- Part: the upper bearing between two telescoping square tubes of a squat rack; it also covers the outer tube's sawn rim. Five per rack, 50,000 a year.
- Outer tube: 50 mm square within 0.3, bore 47 mm. Two 8 mm holes face each other, 10 mm below the mouth.
- Inner tube: 45 mm square with 3 mm corners. Both tubes have a weld bead inside, along the middle of one face, and 0.08 mm of powder coat.
- The inner tube must lift right out. Its tail carries eight thin pads, two per face, each 6.5 mm wide and centred 11.75 mm from the face's middle, about 46.7 mm across.
- A boss begins 40 mm below the mouth on one face.
- The inner tube presses sideways with up to 3,000 N.
- Fitted by hand after coating, to stay on when the tube is pulled out.

The pads and the bead need the middle of every face, so the bearing can only lie in the corners. I cut a 32 mm window in each side; the pads reach 15 mm from the middle and pass through. What is left is a liner 0.65 mm thick and 10 mm deep. Its 45.7 mm bore gives 0.27 mm a side on a coated tube, a little less at the drafted tip. Its flats offer about 75 mm², so 3,000 N is 40 MPa. That is near the yield of moist PA6; a thin layer backed by steel can't flow far, but a load test must confirm it.

It is injection moulded. An 18 mm skirt, 50.6 mm square inside for coat and tolerance, fits over the outside and stays clear of the boss. Two barbs on it snap 0.8 mm into the tube's holes. Notches run from the barbs up through the top, so the mould forms the catches without side cores. The 3 mm lip covers the rim, but for its inner 0.5 mm at the windows and two gaps 4.6 mm wide at the notches; the edge there lies 3 mm down. The lip's opening flares by 10 degrees to lead the tube in.

The model, in FreeCAD:

```python
"""Mouth collar. A cap over the outer tube's mouth (z = 0), with a liner that reaches into it."""

import math

import FreeCAD as App
import Part
from FreeCAD import Vector

TUBE, INNER, TUBE_R = 50, 45, 3
COLLAR, COLLAR_LIP, COLLAR_SKIRT = 56, 3, 18
COLLAR_SEAT = TUBE / 2 + 0.3  # room for the coat and the tube's tolerance
LINER, LINER_L, LINER_BORE, LINER_R, LINER_LEAD = 0.65, 10, 45.7, 2.5, 10  # it lies between the two tubes, at the four corners
WINDOW_W, WINDOW_SPAN = 32, 48  # in the liner: the seam bead has room there and the pads on the tail pass, so an inner tube lifts right out
COLLAR_LATCH = 10
BARB_W, BARB_H, BARB_LAND, BARB_L, BARB_BACK = 4, 0.8, 1, 6, 3.1  # BACK: its catch, from the hole's centre
COLLAR_CATCH = COLLAR_LATCH - BARB_BACK
DRAFT = 0.6

ORIGIN, X, Z = Vector(0, 0, 0), Vector(1, 0, 0), Vector(0, 0, 1)


def rounded_square(size, radius, z, height, taper):
    """A block from z to z + height that narrows by its taper; its corners are quarter cones."""
    c = size / 2 - radius
    end_radius = radius - abs(height) * math.tan(math.radians(taper))
    (z0, r0), (z1, r1) = sorted([(z, radius), (z + height, end_radius)])
    profile = Part.makePolygon([
        Vector(-c - r0, -c, z0),
        Vector(c + r0, -c, z0),
        Vector(c + r1, -c, z1),
        Vector(-c - r1, -c, z1),
        Vector(-c - r0, -c, z0),
    ])
    slab = Part.Face(profile).extrude(Vector(0, 2 * c, 0))
    corner = Part.makeCone(r0, r1, z1 - z0, Vector(c, c, z0), Z, 90)
    parts = [slab.rotated(ORIGIN, Z, 90)]
    parts += [corner.rotated(ORIGIN, Z, angle) for angle in (0, 90, 180, 270)]
    return slab.multiFuse(parts).removeSplitter()


def rectangle(length, width, x, z):
    a, b = length / 2, width / 2
    return Part.makePolygon([
        Vector(x - a, -b, z),
        Vector(x + a, -b, z),
        Vector(x + a, b, z),
        Vector(x - a, b, z),
        Vector(x - a, -b, z),
    ])


def barb_notches(inside, outside, catch):
    """Two notches that run from the barbs' catches out past z = 0; the mould forms the catches through them."""
    length, width = outside - inside, BARB_W + 0.4
    height = -2 * catch
    spread = 2 * height * math.tan(math.radians(1))
    middle = (inside + outside) / 2
    notch = Part.makeLoft([
        rectangle(length, width, middle, catch),
        rectangle(length + spread, width + spread, middle, catch + height),
    ], True, True)
    return notch.fuse(notch.mirror(ORIGIN, X))


def collar_notches():
    return barb_notches(INNER / 2 - 1, COLLAR_SEAT + 0.2, -COLLAR_CATCH)


def collar_bore():
    """The way of the inner tube. The liner leans in by its draft, and gives to a tube that is on the large side."""
    bore = rounded_square(LINER_BORE, TUBE_R, 0, -LINER_L, DRAFT)
    lead = rounded_square(LINER_BORE, TUBE_R, 0, COLLAR_LIP, -LINER_LEAD)
    return bore.fuse(lead)


def collar_windows():
    height = COLLAR_LIP + LINER_L
    spread = 2 * height * math.tan(math.radians(DRAFT))
    window = Part.makeLoft([
        rectangle(WINDOW_SPAN + spread, WINDOW_W + spread, 0, -LINER_L),
        rectangle(WINDOW_SPAN, WINDOW_W, 0, COLLAR_LIP),
    ], True, True)
    return window.fuse(window.rotated(ORIGIN, Z, 90))


collar = rounded_square(COLLAR, TUBE_R + 2, -COLLAR_SKIRT, COLLAR_SKIRT + COLLAR_LIP, DRAFT)
top_edges = [edge for edge in collar.Edges if edge.BoundBox.ZMin > COLLAR_LIP - 0.01]
collar = collar.makeFillet(2, top_edges)
seat = rounded_square(2 * COLLAR_SEAT, TUBE_R, 0, -COLLAR_SKIRT, -DRAFT)
liner = rounded_square(LINER_BORE + 2 * LINER, LINER_R, 0, -LINER_L, DRAFT)
collar = collar.cut(seat).fuse(liner).cut(collar_bore()).cut(collar_windows())

tip, root = TUBE / 2 - BARB_H, COLLAR_SEAT + BARB_H
barb = Part.Face(Part.makePolygon([
    Vector(tip, -BARB_W / 2, -COLLAR_CATCH),
    Vector(tip, -BARB_W / 2, -COLLAR_CATCH - BARB_LAND),
    Vector(root, -BARB_W / 2, -COLLAR_CATCH - BARB_L),
    Vector(root, -BARB_W / 2, -COLLAR_CATCH),
    Vector(tip, -BARB_W / 2, -COLLAR_CATCH),
])).extrude(Vector(0, BARB_W, 0))
collar = collar.fuse(barb).fuse(barb.mirror(ORIGIN, X)).cut(collar_notches())

result = collar.removeSplitter()
Part.show(result)
```
